Plastic pipe runs through the middle of a slowly turning disc. A sleeve has to turn with the disc and keep chips and dust out of the large bearing behind it.

Heights count from the disc's front face, positive toward the front.

- A flat ring, 2 mm thick with a 300 mm bore, is screwed to the front face. It is of steel and carries the sleeve in its bore.
- Pipe up to 250 mm across passes through; leave at least 15 mm all round.
- The bearing's bore is 342 mm.
- A fixed plate with a 300 mm hole begins at −74. Keep 2 to 4 mm of running gap to it.
- The disc turns at 8 rpm. There is no load but chips and an occasional knock from a pipe's end.
- 60 a year.

This is a light shield, so thin sheet is enough. A strip of 2 mm DC01 is cut, rolled to a hoop and welded along its seam. At 60 a year that costs less than turning a 300 mm tube away to a thin wall. The same thickness in the ring it joins makes an even weld.

The outside is 300 mm, to fit the ring's bore. That leaves 296 inside, so a 250 mm pipe has 23 mm of room all round, and 21 mm to the bearing.

The sleeve is 73 mm long: flush with the ring's front at +2, and ending at −71. The gap to the fixed plate is 3 mm. A rubbing seal would close it fully, but would wear on a rolled hoop that is never quite round. At 8 rpm a plain gap keeps most chips out and needs no care.

The part in FreeCAD (millimetres):

```python
"""Dust sleeve. z = 0 is its rear end, 71 behind the disc's front face; z points to the front."""

import FreeCAD as App
import Part
from FreeCAD import Vector

SLEEVE_D = 300
SLEEVE_L = 71
SLEEVE_T = 2

bore = SLEEVE_D - 2 * SLEEVE_T
outside = SLEEVE_D
length = SLEEVE_L + SLEEVE_T

ring = Part.makeCylinder(outside / 2, length)
ring = ring.cut(Part.makeCylinder(bore / 2, length))

result = ring
Part.show(result)
```
